Between a drone's four leaning legs hangs a battery bay, and this is its floor. The payload hangs from it too. Positions are from its centre, with the battery's door toward +y.

- Level feet of four leg clamps lie on top, M5, at (±152.6, ±81.2).
- Payload: M5 threads at (±110, ±75), used from below.
- Two battery rails on top: M4 at x = ±92.5, y = 0 and ±110.
- Hood, 256 × 304 mm: M4 at (±137, ±50).
- Two spring latches from below: 10 mm noses at (±16, 112), M4 screws 13 mm before and behind.
- Antennas with M6 studs at (±122, 142); an M12 socket at (111, 100).
- Payload 10 kg, battery and bay about 7 kg, at up to 2.6 g. In a landing the legs try to spread.
- Outdoors; 500 a year.

The legs' spreading settles the shape. A flat sheet holds the four feet together in its own plane, where it is stiff; bent ears would give. So the tray stays flat, with an ear reaching 10 mm past each leg bolt.

At 2.6 g each leg bolt carries 64 N from a payload nut 43 mm away, and 45 N of battery and bay from the rail, 60 mm away. Even if only a 40 mm strip bore both, 3 mm sheet would see about 90 MPa, which 6061 stands easily.

The many holes suit a laser, and 500 a year would not repay a press tool. Holes for the four clinch nuts, and the countersinks for rail and latch screws, are made in a jig afterwards. The nuts go in from above, so the payload pulls them against the sheet. Twelve slots of 40 × 10 mm open the floor. Anodising protects it outdoors.

CAD program (CadQuery, mm):

```python
"""Bay tray."""

import math
import cadquery as cq

ARM_Z = 487
BODY_BOTTOM = -36
WHIPS = [(-122, 142), (122, 142)]
WHIP_THREAD = 6
LEG_TOP, LEG_LEAN, LEG_BEARING = (100, 62), 23.5, 20
TRAY_BOLT_IN = 24
TRAY_Z, TRAY_T, TRAY_END, TRAY_SIDE, TRAY_EAR = 264, 3, 155, (145, 45), 10
HOOD = [(100, -152), (128, -112), (128, 112), (100, 152)]
HOOD_FEET = [(x, y) for x in (-137, 137) for y in (-50, 50)]
PAYLOAD_SOCKET_AT = (111, 100)
PANEL_THREAD = 12
PAYLOAD_NUTS, CLINCH_HOLE = [(x, y) for x in (-110, 110) for y in (-75, 75)], 6.4  # M5
RAIL_X = 82
RAIL_SCREWS = (-110, 0, 110)
RAIL_SCREW_IN = 10.5
LATCH_X, LATCH_Y = 16, 112  # the latch at +x locks the battery's sliding carrier, the one at -x stops it when it is drawn out
LATCH_NOSE = 10
LATCH_SCREW_Y = 13


def tan(degrees):
    return math.tan(math.radians(degrees))


def turned(point, degrees):
    x, y = point
    c, s = math.cos(math.radians(degrees)), math.sin(math.radians(degrees))
    return x * c - y * s, x * s + y * c


def both_sides(points):
    """An outline from its right half, which is listed from front to back."""
    return [*points, *((-x, y) for x, y in reversed(points))]


HOOD_Z = TRAY_Z + TRAY_T
TRAY_BOLT_OUT = turned(((ARM_Z + BODY_BOTTOM - HOOD_Z) * tan(LEG_LEAN) - TRAY_BOLT_IN, 0), LEG_BEARING)
TRAY_BOLTS = [(sx * (LEG_TOP[0] + TRAY_BOLT_OUT[0]), sy * (LEG_TOP[1] + TRAY_BOLT_OUT[1])) for sx, sy in ((1, 1), (-1, 1), (-1, -1), (1, -1))]
RAIL_BOLTS = [(side * (RAIL_X + RAIL_SCREW_IN), y) for side in (1, -1) for y in RAIL_SCREWS]
LATCHES = [(side * LATCH_X, LATCH_Y) for side in (1, -1)]
LATCH_SCREWS = [(x, y + side * LATCH_SCREW_Y) for x, y in LATCHES for side in (-1, 1)]


def tray_flat():
    """Flat, so that its ears tie the four legs together in its own plane."""
    corners = [turned((TRAY_EAR, side * TRAY_EAR), LEG_BEARING) for side in (-1, 1)]
    ear = [(TRAY_BOLTS[0][0] + x, TRAY_BOLTS[0][1] + y) for x, y in corners]
    rear = [TRAY_SIDE, *ear, (HOOD[2][0] + 5, HOOD[2][1])]
    right = [(HOOD[0][0] + 1, -TRAY_END), *((x, -y) for x, y in reversed(rear)), *rear, (rear[-1][0], TRAY_END)]
    flat = (
        cq.Workplane("XY")
        .polyline(both_sides(right))
        .close()
        .extrude(TRAY_T)
        .edges("|Z")
        .fillet(6)
    )
    slots = [(x, y) for x in (-113, -45, 45, 113) for y in (-28, 28)] + [(x, y) for x in (-45, 45) for y in (-95, 95)]
    return flat.cut(cq.Workplane("XY").pushPoints(slots).slot2D(40, 10, 90).extrude(TRAY_T))


tray = tray_flat()
for places, diameter in (
    (HOOD_FEET, 4.5),
    (TRAY_BOLTS, 5.5),
    (WHIPS, WHIP_THREAD + 0.3),
    ([PAYLOAD_SOCKET_AT], PANEL_THREAD + 0.3),
    (LATCHES, LATCH_NOSE + 0.3),
    (PAYLOAD_NUTS, CLINCH_HOLE),
):
    tray = tray.faces(">Z").workplane(origin=(0, 0, 0)).pushPoints(places).hole(diameter)

tray = (
    tray.faces("<Z").workplane(origin=(0, 0, 0))
    .pushPoints(RAIL_BOLTS)
    .cskHole(4.5, 9, 90)
    .faces(">Z").workplane(origin=(0, 0, 0))
    .pushPoints(LATCH_SCREWS)
    .cskHole(4.5, 9, 90)
)

result = tray
```
